- Carries both main batteries of a submersible, low on the centreline.
- Datum: the tray's middle in plan.
- Batteries: two, 850 kg each, bases 1602 × 570 mm, centred 320 mm each side. Each has four M12 fixings, 783 mm fore and aft and 267 mm either side of its own centreline. Feet are 10 mm thick and the screws 25 mm long.
- Hung from two posts on the centreline, 100 mm long by 50 mm wide, at 725 mm forward and 395 mm aft.
- Held from below by a 100 mm keel along the centreline and by cross arms at 655 mm forward, 0 and 655 mm aft.
- Slamming doubles the weight.
- The fairing leaves 650 mm each side at the aft end. Foam blocks leave 630 mm each side, from 755 mm forward to 445 mm aft.
- Seawater; two needed yearly.

One flat plate does this, since the keel and arms below already give the stiffness. It is 316, laser-cut to 1660 × 1240 mm with 20 mm corners. That leaves 29 mm beyond the batteries at each end and 15 mm at each side, and keeps the edge 30 mm inside the fairing limit and 10 mm clear of the foam.

Thickness comes from the threads. A 25 mm screw through a 10 mm foot leaves 15 mm, so a 15 mm plate gives M12 a full 1.25 diameters. Bending hardly matters: 9.1 kPa under a battery, doubled, over 655 mm between arms comes to about 26 MPa.

The eight M12 holes are drilled and tapped in a jig after cutting. Threads in the plate mean that nobody has to reach a nut underneath, where the arms and fairing are in the way.

The four inner holes are centred 53 mm from the centreline, so they reach 3 mm over the keel's edge, and an unbroken weld between keel and plate would run into their threads. That weld is therefore left out for 20 mm either side of each of these holes, and the threads are chased from above with a bottoming tap once the keel is on.

The part in CadQuery (millimetres):

```python
"""Battery tray."""

import cadquery as cq

BATTERY_TRAY = (2925, 4585, 1240, 15)
FOOT_W = 36
UNITS = {  # bought units on a foot: length, width, height, screw, and whether they lie as a drum
    "Main battery": (1530, 570, 405, 12, False)}
SIDES = (-1, 1)  # port, starboard

x0, x1, width, t = BATTERY_TRAY
unit_length, unit_width, _, screw, _ = UNITS["Main battery"]

# Where the screws of these units stand, in plan
unit_screws = [
    (u * (unit_length + FOOT_W) / 2, s * 320 + v * (unit_width - FOOT_W) / 2)
    for s in SIDES for u in SIDES for v in SIDES
]

result = (
    cq.Workplane("XY")
    .box(x1 - x0, width, t, centered=(True, True, False))
    .edges("|Z")
    .fillet(20)
    .faces(">Z")
    .workplane(origin=(0, 0, t))
    .pushPoints(unit_screws)
    .hole(screw)  # the keel's weld is left out for 20 mm either side of the four inner holes
)
```
